- Front wall of a robot's watertight body, 200 a year. Datum: its foremost plane, the body's middle, and the ground.
- Side walls stand at y = ±275. Their edge, which this wall follows, rises from z = 32 to 120, then slopes back to 60 mm behind the plane at z = 181.
- The lid's foam, 15 mm wide, presses on a level seat at z = 181, from 66 to 81 mm behind the plane.
- Two forks carry a 14.5 kg brush head, whose weight acts up to 260 mm ahead: 37 N m when it hangs free. Each takes four M6 screws, at y = ±172 and ±208, z = 68 and 98.
- Sensor brackets: M5 screws from outside at y = ±243 and ±263, z = 94.
- Panel fittings: two M12 glands, one each of M16, M20 and M22, with collars up to 30 mm across. Their plugs must clear the brush head.
- Rain and spray, IP65.

One sheet makes wall, slope and gasket seat, so no seam crosses the front. It is laser-cut from 5052, brushed flat and bent twice. The top flange is 24 mm deep, which gives the 15 mm foam a flat seat clear of the bend.

The hanging head loads each fork with 18.5 N m. Over the 30 mm between screw rows that is about 620 N, or 310 N a screw, spread by the fork's foot. I choose 3 mm sheet with a 3 mm inside bend radius.

The five fittings sit in one row on the slope, 32 mm up from the lower bend. There they point up and forward, over the brush head, and their nuts stay clear of both bends. Their holes are 0.3 mm over the thread.

The fork holes are 6.6 mm. The sensor brackets are screwed from outside, so they get pressed-in nuts, in drilled 6.4 mm holes. The outer edge of the foot is broken by 0.3 mm for the hand.

The part in build123d (millimetres):

```python
"""Tub end."""

import math
from build123d import *

TUB_X, TUB_Y = 512, 280  # half length and half width
FLOOR_Z = 32
SIDE_T = 5
END_T, END_BEND = {"front": 3, "rear": 5}, {"front": 3, "rear": 7.5}  # the rear wall takes the safety rope
LID_Z = 190
LID_T = 1.5
GASKET_GAP = 7.5
RIM_Z = LID_Z - LID_T - GASKET_GAP
KNEE_Z = 120
RIM_X = 452
MOUTH_X = 428
INNER_Y = TUB_Y - SIDE_T
END_PATH = [(MOUTH_X - TUB_X, RIM_Z), (RIM_X - TUB_X, RIM_Z), (0, KNEE_Z), (0, FLOOR_Z)]
PANEL_UP = 32  # the row of fittings, up the slope from the knee
PANEL = {"gland": (245, 12), "switch": (-105, 22), "lamp": (-62, 16), "socket": (130, 20)}  # y and thread
SENSOR_SCREWS = (243, 263)
SENSOR_SCREW_Z = 94
BRUSH_Z = 80
PIVOT_AT = (-227, 10)
ARM_Y = 190
FORK_SCREWS = [(y, z) for y in (-18, 18) for z in (-22, 8)]
EDGE_BREAK = 0.3  # on the outer edge of the foot, which a hand meets
CLINCH = {3: 4.2, 4: 5.4, 5: 6.4, 6: 8.7}  # holes for self-clinching standoffs and nuts
X, Y, Z = Vector(1, 0, 0), Vector(0, 1, 0), Vector(0, 0, 1)


def outline(points):
    """A flat face through corners (x, y), or (x, y, radius) where they are rounded."""
    spots, runs = [Vector(p[0], p[1]) for p in points], []
    for k, (p, spot) in enumerate(zip(points, spots)):
        a, b = (spots[k - 1] - spot).normalized(), (spots[(k + 1) % len(spots)] - spot).normalized()
        radius, half = p[2] if len(p) > 2 else 0, math.radians(a.get_angle(b)) / 2
        back = radius / math.tan(half)
        runs.append([spot + a * back, spot + (a + b).normalized() * (radius / math.sin(half) - radius), spot + b * back] if radius else [spot])
    edges = []
    for run, following in zip(runs, runs[1:] + runs[:1]):
        if len(run) == 3:
            edges.append(Edge.make_three_point_arc(*run))
        if (following[0] - run[-1]).length > 1e-6:
            edges.append(Edge.make_line(run[-1], following[0]))
    face = Face(Wire(edges))
    return face if face.normal_at().Z > 0 else -face


def shifted(path, by):
    """The path moved to its right."""
    spots = [Vector(*p[:2]) for p in path]
    rights = [(b - a).normalized().cross(Z) for a, b in zip(spots, spots[1:])]
    moves = [(a + b) * (by / (1 + a.dot(b))) for a, b in zip(rights[:1] + rights, rights + rights[-1:])]
    return [((p + m).X, (p + m).Y) for p, m in zip(spots, moves)]


def strip(path, thickness, radius):
    """Section of a bent sheet that lies to the right of path; radius is the bends' inner one."""
    spots = [Vector(*p) for p in path]
    to_right = [(b - a).cross(c - b).Z < 0 for a, b, c in zip(spots, spots[1:], spots[2:])]
    left = [0, *(radius + thickness * r for r in to_right), 0]
    right = [0, *(radius + thickness * (not r) for r in to_right), 0]
    return outline([(*p, r) for p, r in zip(path, left)] + [(*p, r) for p, r in zip(shifted(path, thickness), right)][::-1])


def hole(at, along, d, depth, reamed=False):
    return {"at": tuple(at), "along": tuple(along), "d": d, "depth": depth, "reamed": reamed}


def drill(holes):
    """Takes the holes out of the part in hand."""
    drills = []
    for h in holes:
        wall = [(h["tap"] / 2, -0.01), (h["tap"] / 2, h["length"]), (h["d"] / 2, h["length"])] if "tap" in h else [(h["d"] / 2, -0.01)]
        section = Plane.XZ * outline([(0, -0.01), *wall, (h["d"] / 2, h["depth"]), (0, h["depth"])])
        drills.append(Plane(h["at"], z_dir=h["along"]) * Solid.revolve(section, 360, Axis.Z))
    add(drills, mode=Mode.SUBTRACT)


def slope(y):
    """The end wall's sloping face at the row of fittings."""
    up = Vector(RIM_X - TUB_X, 0, RIM_Z - KNEE_Z).normalized()
    return Plane(Vector(0, y, KNEE_Z) + up * PANEL_UP, x_dir=Y, z_dir=Y.cross(up))


PANEL_HOLES = [*PANEL.values(), (-PANEL["gland"][0], PANEL["gland"][1])]
END_WALL_HOLES = [hole((0, s * y, SENSOR_SCREW_Z), -X, CLINCH[5], END_T["rear"] + 1) for s in (-1, 1) for y in SENSOR_SCREWS]
FORK_PLACES = [(s * ARM_Y + y, BRUSH_Z + PIVOT_AT[1] + z) for s in (-1, 1) for y, z in FORK_SCREWS]
broken = True
end = "front"
broken = broken

with BuildPart() as wall:
    with BuildSketch(Plane.XZ):
        add(strip(END_PATH, END_T[end], END_BEND[end]))
    extrude(amount=INNER_Y, both=True)
    if broken:  # the outer edge of its foot; those that seams run into are drawn square
        chamfer(wall.edges().group_by(Axis.Z)[0].sort_by(Axis.X)[-1], EDGE_BREAK)
    drill([hole(slope(y).origin, -slope(y).z_dir, d + 0.3, END_T[end] + 1) for y, d in PANEL_HOLES])
    drill([hole((0, y, z), -X, 6.6, END_T[end] + 1) for y, z in FORK_PLACES] + END_WALL_HOLES)

result = wall.part
```
